Gas manifolds in our thin-film coater are straight tubes with side branches, and three of the tube ends have to be closed for good. One part should serve all three, which makes 120 a year.

The tube is 12.7 mm outside with a 6.7 mm bore, in 316L. Measured from its end face, the axis of the last branch is 15 mm in, and that branch has a 4.6 mm bore that must stay open. Vapour that lingers in the dead end beyond the branch would meet the next, different vapour and form powder, so leave as little space there as you can.

The manifold carries trimethylaluminium, water vapour and nitrogen at up to 200 °C, and is pumped below 0.01 mbar. If an outlet is blocked, nitrogen at 2 bar pushes on the closure with 0.2 N/mm² x 35 mm² = 7 N.

Tightness and dead space matter here; the 7 N does not. I turn the plug from 316L bar, the tube's own steel, so that it can be welded to it without filler and stands the same vapours.

The head is a disc 12.7 mm across and 3 mm thick, flush with the tube, which puts the weld on an open outside seam.

A spigot fills the dead end. The edge of the branch's bore is 12.7 mm from the tube's end, and the spigot is 10 mm long, so only 2.7 mm of open bore remains and the branch stays clear. At 6.6 mm across it slides into the 6.7 mm bore and centres the head for welding. Its tip has a 0.5 mm chamfer. All diameters are cut in one chucking, so head and spigot run true to each other.

The part in FreeCAD (millimetres):

```python
"""Header plug."""

import FreeCAD as App
import Part
from FreeCAD import Vector

HEADER_D = 12.7
HEADER_BORE = 6.7
SPIGOT_D = HEADER_BORE - 0.1
LEAD_IN = 0.5


def turned(*profile):
    """A profile of (diameter, z) revolved about z."""
    points = [Vector(d / 2, 0, z) for d, z in profile]
    section = Part.Face(Part.makePolygon(points + points[:1]))
    return section.revolve(Vector(0, 0, 0), Vector(0, 0, 1), 360)


plug = turned(
    (0, -10),
    (SPIGOT_D - 2 * LEAD_IN, -10),
    (SPIGOT_D, -10 + LEAD_IN),
    (SPIGOT_D, 0),  # its spigot fills the dead end
    (HEADER_D, 0),
    (HEADER_D, 3),
    (0, 3),
)

result = plug
Part.show(result)
```
